Patients in a walking trainer rest each forearm on a padded plate above an armrest tube. The part wanted here joins plate to tube.

- Tube: 32 mm outside, coated steel, straight here. The part goes on over its free end and can be set anywhere along it.
- Plate: its underside lies 24 mm above the tube's axis. It has four M4 screws, 9 mm each way along the tube and 14 mm each way across it, from a point above the axis.
- Load: up to 400 N down when the patient leans on one side, at worst on the pad's edge, 50 mm from the axis. The plate must not roll round the tube.
- Hands and sleeves pass close by.
- Quantity: 400 a year.

The load at the pad's edge gives 400 x 0.05 = 20 N m about the tube. A slit collar holds this without drilling the tube, and leaves its position free. I mill it in profile from 6061 bar, 52 mm long, then slit, drill and tap it, and tumble the edges that a sleeve might catch.

The bore is 32.25 mm. Three M5 screws close a 5 mm slit between lugs below the tube, each threaded in 9.5 mm of aluminium. At 4 kN a screw and a friction of 0.1, the grip is at least 2 x 0.1 x 12,000 x 0.016 = 38 N m.

On the centre line only 7.9 mm of metal lies over the bore. The plate's screws sit 14 mm to the side, where the bore falls away, so their 9 mm threads stay blind. The seat is 42 mm wide to take them.

CAD program (CadQuery, mm):

```python
"""Pad clamp."""

import math
import cadquery as cq

ARM_D = 32
PAD_SEAT = 24
PAD_CLAMP_L = 52
PAD_CLAMP_W = 42
PAD_SCREWS = [(x, y) for x in (-9, 9) for y in (-14, 14)]
PAD_CLAMP_SCREWS, PAD_CLAMP_DROP = (-18, 0, 18), 25
PITCH = {3: 0.5, 4: 0.7, 5: 0.8, 6: 1, 8: 1.25, 10: 1.5, 12: 1.75}
CLEAR = {3: 3.4, 4: 4.5, 5: 5.5, 6: 6.6, 8: 9, 10: 11}


def tan(a):
    return math.tan(math.radians(a))


def blind_thread(d, depth):
    """A hole down from the origin. A thread is drawn at its major diameter; a blind one ends in the tap drill's hole."""
    core, end = (d - PITCH[d]) / 2, depth + 2 * PITCH[d]
    return (
        cq.Workplane("XZ")
        .polyline([(0, 0), (d / 2, 0), (d / 2, -depth), (core, -depth), (core, -end), (0, -end - core / tan(59))])
        .close()
        .revolve(360, (0, 0), (0, 1))
    )


def make_pad_clamp():
    """A slit collar along X."""
    w, lug, bottom = PAD_CLAMP_W / 2, 12, -PAD_CLAMP_DROP - 7
    clamp = (
        cq.Workplane("YZ")
        .polyline([(-w, PAD_SEAT), (-w, -10), (-lug, -18), (-lug, bottom), (lug, bottom), (lug, -18), (w, -10), (w, PAD_SEAT)])
        .close()
        .extrude(PAD_CLAMP_L / 2, both=True)
    )
    clamp = clamp.edges("|X and <Z").fillet(2)
    clamp = clamp.edges("|X").edges(cq.selectors.BoxSelector((-1, -w - 1, -11), (1, w + 1, -9))).fillet(8)
    clamp = clamp.edges("|X").edges(cq.selectors.BoxSelector((-1, -lug - 1, -19), (1, lug + 1, -17))).fillet(10)

    bore = cq.Workplane("YZ").circle((ARM_D + 0.25) / 2).extrude(PAD_CLAMP_L / 2, both=True)
    slit = cq.Workplane("XY", origin=(0, 0, bottom)).box(PAD_CLAMP_L, 5, -bottom, centered=(True, True, False))
    clamp = clamp.cut(bore).cut(slit)

    screws = cq.Workplane("XZ").pushPoints([(x, -PAD_CLAMP_DROP - 1) for x in PAD_CLAMP_SCREWS])
    clamp = clamp.cut(screws.circle(CLEAR[5] / 2).extrude(lug))
    clamp = clamp.cut(screws.circle(5 / 2).extrude(-lug))

    thread = blind_thread(4, 9)
    for x, y in PAD_SCREWS:
        clamp = clamp.cut(thread.translate((x, y, PAD_SEAT)))
    return clamp


result = make_pad_clamp()
```
